A pair of these stands upright in a quadcopter's nose with the camera head between them. Datum: the head's pivot, 9.5 mm above the lower deck, mm.

- An M2 screw on the pivot clamps the head by friction. Larger cameras pivot 4 mm higher.
- A 3.2 mm pin on the head, 6.5 mm behind the pivot, swings from level to 40° below. This part stops it at both ends.
- The decks are 20 mm apart. The lower one is 3 mm thick, with slots 5.8 by 2.45 mm centred 2 and 21 mm behind the pivot. The upper one has a pocket 5.8 by 2.6 mm, 1 mm deep, 17 mm behind it. All have round ends. The slots are cut 0.05 mm under this part's sheet as measured; 2.45 mm is for sheet of 2.5 mm.
- A post's surface is 4 mm ahead of the pivot.
- The head weighs under 10 g; expect knocks.
- No separate fasteners to the decks.
- 1,200 a year.

With no fasteners allowed, the plate plugs in. I rout it from 2.5 mm phenolic laminate, which grips the 2.45 mm slots by 0.05 mm. Sheet varies by more than that, so it is measured first and the slots are cut to suit; the pocket must follow it too, at 0.1 mm over. Two tabs 4 mm long and 2.7 mm deep press into the lower deck without coming through. The slots' round ends stop their corners, so the plate can't slide. A third, 0.8 mm high, keys into the upper pocket with 0.1 mm of play, so the top can't lean. It is 3.2 mm long, the length of the pocket's straight sides; at 4 mm, like the other two, its corners would foul the pocket's round ends by 0.01 mm. Reliefs beside each tab let it seat fully despite the round cutter.

The front edge is 3.7 mm ahead of the pivot, 0.3 mm short of the post. Two 2.2 mm holes serve the two camera sizes.

The arc slot is 4 mm wide for the 3.2 mm pin. Its end centres are drawn in by 3.5 degrees, so the pin meets the ends at exactly 0 and 40 degrees. A window behind the slot saves weight.

The model, in CadQuery:

```python
"""Camera plate. Drawn flat: x runs along the frame toward the tail, y up from the floor plate, which is the lower deck.
The head's pivot is at (-98, 9.5)."""

import math
import cadquery as cq

cheek_t = 2.5
lead_in = 0.3  # round the screw holes, on the top face as drawn: outside on one plate of the pair, inside on the other
corner_r = 1.2  # inside corners, for a 2 mm cutter
m2_hole = 2.2
post_h = 20
pivot_y, pivot_h = -98, 9.5
micro_pivot_h = 13.5  # second hole: a 19 mm camera with up to 9 of body behind its screws tilts clear of the floor plate
tilt_max = 40
stop_radius = 6.5
stop_d = 3.2
stop_play = 0.4
cheek_front, cheek_land, cheek_shoulder, cheek_back = -101.7, -88, -73, -70
cheek_relief = 0.5  # under the top plate at the nose posts
tab_ys, tab_length, tab_depth = (-96, -77), 4, 2.7
top_tab_y = -81
top_tab_length, top_tab_h = 3.2, 0.8  # as long as its pocket's straight sides, so that its corners clear the round ends
cheek_window = [(-86.5, 4.5), (-73.5, 4.5), (-76, 15.5), (-86.5, 15.5)]


def window(corners, radius=corner_r):
    """A polygon with rounded corners."""
    return cq.Sketch().polygon([*corners, corners[0]]).vertices().fillet(radius)


def around_pivot(radius, angle):
    """A point at an angle in degrees round the head's pivot."""
    a = math.radians(angle)
    return (pivot_y + radius * math.cos(a), pivot_h + radius * math.sin(a))


outline = [(cheek_front, 0), (cheek_back, 0), (cheek_back, 5), (cheek_shoulder, post_h), (cheek_land, post_h),
           (cheek_front, post_h - cheek_relief)]
plate = cq.Workplane("XY").placeSketch(window(outline, 1)).extrude(cheek_t)

# tabs, with a round relief at each side
for x, y, length, height, tip in [*[(tab_y, 0, tab_length, tab_depth, "<Y") for tab_y in tab_ys],
                                  (top_tab_y, post_h, top_tab_length, top_tab_h, ">Y")]:
    reliefs = (
        cq.Workplane("XY", origin=(x, y, 0))
        .rarray(length + 2 * corner_r, 1, 2, 1)
        .circle(corner_r)
        .extrude(cheek_t)
    )
    middle = y + height / 2 if tip == ">Y" else y - height / 2
    tab = (
        cq.Workplane("XY", origin=(x, middle, 0))
        .box(length, height, cheek_t, centered=(True, True, False))
        .faces(tip)
        .edges("|Z")
        .fillet(0.6)  # the round corners lead it into its slot
    )
    plate = plate.cut(reliefs).union(tab)

# pivot holes, with a lead-in on the top face
plate = (
    plate.faces(">Z")
    .workplane(origin=(0, 0, 0))
    .pushPoints([(pivot_y, micro_pivot_h), (pivot_y, pivot_h)])
    .cskHole(m2_hole, m2_hole + 2 * lead_in, 90)
)

# arc slot for the tilt stop
end_play = math.degrees(stop_play / stop_radius)
slot_start, slot_end = end_play - tilt_max, -end_play
slot_middle = (slot_start + slot_end) / 2
slot_inner = stop_radius - stop_d / 2 - stop_play
slot_outer = stop_radius + stop_d / 2 + stop_play
stop_slot = (
    cq.Workplane("XY")
    .moveTo(*around_pivot(slot_inner, slot_start))
    .threePointArc(around_pivot(slot_inner, slot_middle), around_pivot(slot_inner, slot_end))
    .tangentArcPoint(around_pivot(slot_outer, slot_end), relative=False)
    .threePointArc(around_pivot(slot_outer, slot_middle), around_pivot(slot_outer, slot_start))
    .tangentArcPoint(around_pivot(slot_inner, slot_start), relative=False)
    .close()
    .extrude(cheek_t)
)

opening = cq.Workplane("XY").placeSketch(window(cheek_window, 1.4)).extrude(cheek_t)

result = plate.cut(stop_slot).cut(opening)
```
